The flat top of a mopping robot needs a decorative cover that stands wet hands and wiping, 100,000 a year. It lies on a raised round deck, 193.4 mm across, whose surrounding rim stands 1.5 mm higher; a 36 by 23 mm button with round ends, its long side across the robot, moves up and down 74 mm behind the deck's centre, in a deck opening of 37.8 by 23.6 mm. The cover also closes a 6 mm hole at the deck's centre, where the moulding's sprue is drilled out, and keeps water out of it.

The deck behind it takes every load except over the 6 mm hole, where the sheet bridges only twelve times its own thickness, so thin sheet is enough: 0.5 mm light grey PET with adhesive on its back. It stays 1 mm below the rim, which shields its edge from being picked up.

The disc is 193 mm across, which leaves 0.2 mm of deck showing all round and keeps the sheet from overhanging. Its window is 36.6 by 23.6 mm, for 0.3 mm of play round the button. At the ends it reaches 0.6 mm over the longer opening in the deck and hides it.

A steel-rule die cuts outline and window in one stroke, so that the window's place doesn't depend on a second set-up.

CAD program (build123d, mm):

```python
"""Top panel."""

from build123d import *

PANEL_D = 193
PANEL_T = 0.5
BUTTON_Y = 74
BUTTON_L = 36
BUTTON_W = 23
BUTTON_PLAY = 0.3
CUT = Mode.SUBTRACT


def level(z):
    return Plane.XY.offset(z)


def button_plan(z, grow, ends=0):
    with BuildSketch(level(z)) as plan:
        with Locations((0, BUTTON_Y)):
            SlotOverall(BUTTON_L + 2 * (grow + ends), BUTTON_W + 2 * grow)
    return plan.sketch


with BuildPart() as panel:
    with BuildSketch():
        Circle(PANEL_D / 2)
        add(button_plan(0, BUTTON_PLAY), mode=CUT)
    extrude(amount=PANEL_T)

result = panel.part
```
